One of four guards that keep a small quadcopter's propellers off walls. We need 240,000 a year. Datum: motor axis, z from the seat on the cover, x outward along the arm; sizes in mm.
- Motor can: 7 across, standing 9.1 above the seat; the guard must also keep it from lifting under 0.23 N of thrust
- Seat: flat, with room for a collar 8.8 across and a lug 3.2 wide running inboard
- Screw: 1.4 x 8 at x -5.9
- Propeller: 56 across, blades at z 14.4
- A flat upright wall, met gently from anywhere within 45° of the arm, must not reach the blades. At 45° the craft may lean into it.
- Stay within 41 of the axis in the 45° directions
- The propeller is taken off before the guard
- As light as possible

A full ring would protect more but weigh more, and the wall only comes from the outer side. So I draw an open bow at 31.2 mm radius, from 53° on one side to 53° on the other. Bow and beads clear the blade tips by at least 2.2 mm. It lies low in the middle and sweeps up at the ends to beads at z 15.9, above the blades, which covers a leaning craft at 45°. Straight along the arm the low bow protects only up to about 16° of lean.

Two struts at ±25° taper from 2.4 mm at the collar, where bending is greatest, to 1.2 mm at the bow. The bore is 6.93 mm, so the collar grips the can, and the screw through the lug holds both down. Moulded nylon is tough enough for such thin sections and keeps its grip. A bow yields at a few newtons by estimate: enough for a touch, not a crash.

The part in build123d (millimetres):

```python
"""Guard."""

import math
from build123d import *

GUARD_SCREW_X = -5.9  # from the motor axis
CLEAR_D = 1.6
MOTOR_D = 7
COLLAR_D, COLLAR_H, LUG_D, LUG_H = 8.8, 3.2, 3.2, 1.5
MOTOR_HOLE = MOTOR_D - 0.07  # the collar is pressed on the can, and its screw holds the motor down on its shoulder
BOW_R, STRUT_ANGLE, STRUT_T, STRUT_H = 31.2, 25, (2.4, 1.2), 2.9  # a strut is broadest at the collar
BOW = [(0, 1.7, 3.3, 1.2), (8, 1.7, 3.3, 1.2), (16, 1.8, 3.4, 1.3), (24, 2.3, 3.7, 1.5), (31, 3.7, 3.8, 1.5), (37, 5.9, 3.9, 1.4),
       (43, 8.6, 3.9, 1.4), (47, 11.3, 3.8, 1.3), (50, 14, 3, 1.2), (53, 15.9, 1.6, 0.9)]  # angle, middle, height, thickness
BEAD_D, BEAD_H, BEAD_SLOPE = 1.9, 2.4, 1.2  # the beads lean with the bow, so that they leave the mould
UP = (Align.CENTER, Align.CENTER, Align.MIN)


def oval(plane, w, h, full, lean=0.03):
    """A full oval on a plane, parted along its x axis and leaning in from there."""
    quarters = [[(i * w / 2, 0), (i * (w - lean * h * full) / 2, j * h * full / 2), (i * w * full / 2, j * h / 2), (0, j * h / 2)][::i * j]
                for i, j in ((1, 1), (-1, 1), (-1, -1), (1, -1))]
    return Wire([Edge.make_bezier(*(plane.from_local_coords(p) for p in q)) for q in quarters])


def keyhole():
    """The outline of a guard's collar with its screw lug."""
    with BuildSketch() as outline:
        Circle(COLLAR_D / 2)
        with Locations((GUARD_SCREW_X / 2, 0)):
            SlotCenterToCenter(-GUARD_SCREW_X, LUG_D)
    return outline.sketch


def bow_points():
    """The middle line of a guard's bow from tip to tip, with its height and its thickness along x."""
    rows = [(-a, *rest) for a, *rest in BOW[:0:-1]] + BOW
    return [(Vector(BOW_R, 0, z).rotate(Axis.Z, a), h, t / math.cos(math.radians(a))) for a, z, h, t in rows]


with BuildPart() as guard:
    extrude(keyhole(), LUG_H)
    Cylinder(COLLAR_D / 2, COLLAR_H, align=UP)
    add(Solid.make_loft([oval(Plane.XZ.shift_origin((p.X, 0, p.Z)).offset(-p.Y), t, h, 0.85) for p, h, t in bow_points()]))
    ends = [Plane((r, 0, z), x_dir=(0, 1, 0), z_dir=(1, 0, 0)) for r, z in ((MOTOR_D / 2, COLLAR_H / 2), (BOW_R, BOW[3][1] + 0.1))]
    with Locations(Rot(0, 0, -STRUT_ANGLE), Rot(0, 0, STRUT_ANGLE)):
        add(Solid.make_loft([oval(end, t, STRUT_H, 0.85) for end, t in zip(ends, STRUT_T)]))
    with BuildPart(mode=Mode.PRIVATE) as bead:
        with BuildSketch(Plane.XZ):
            Ellipse(BEAD_D / 2, BEAD_H / 2)
            split(bisect_by=Plane.YZ)
        revolve()
    for s, (tip, _, _) in ((-1, bow_points()[0]), (1, bow_points()[-1])):
        with Locations(tip):
            add(bead.part.transform_geometry(Matrix([[1, 0, 0, 0], [0, 1, 0, 0], [0, s * BEAD_SLOPE, 1, 0]])))
    with Locations((0, 0, COLLAR_H)):
        Hole(MOTOR_HOLE / 2, COLLAR_H)
    Cone(MOTOR_HOLE / 2 + 0.25, MOTOR_HOLE / 2, 0.4, align=UP, mode=Mode.SUBTRACT)  # lead-in
    with Locations((GUARD_SCREW_X, 0, LUG_H)):
        Hole(CLEAR_D / 2, LUG_H)

result = guard.part
```
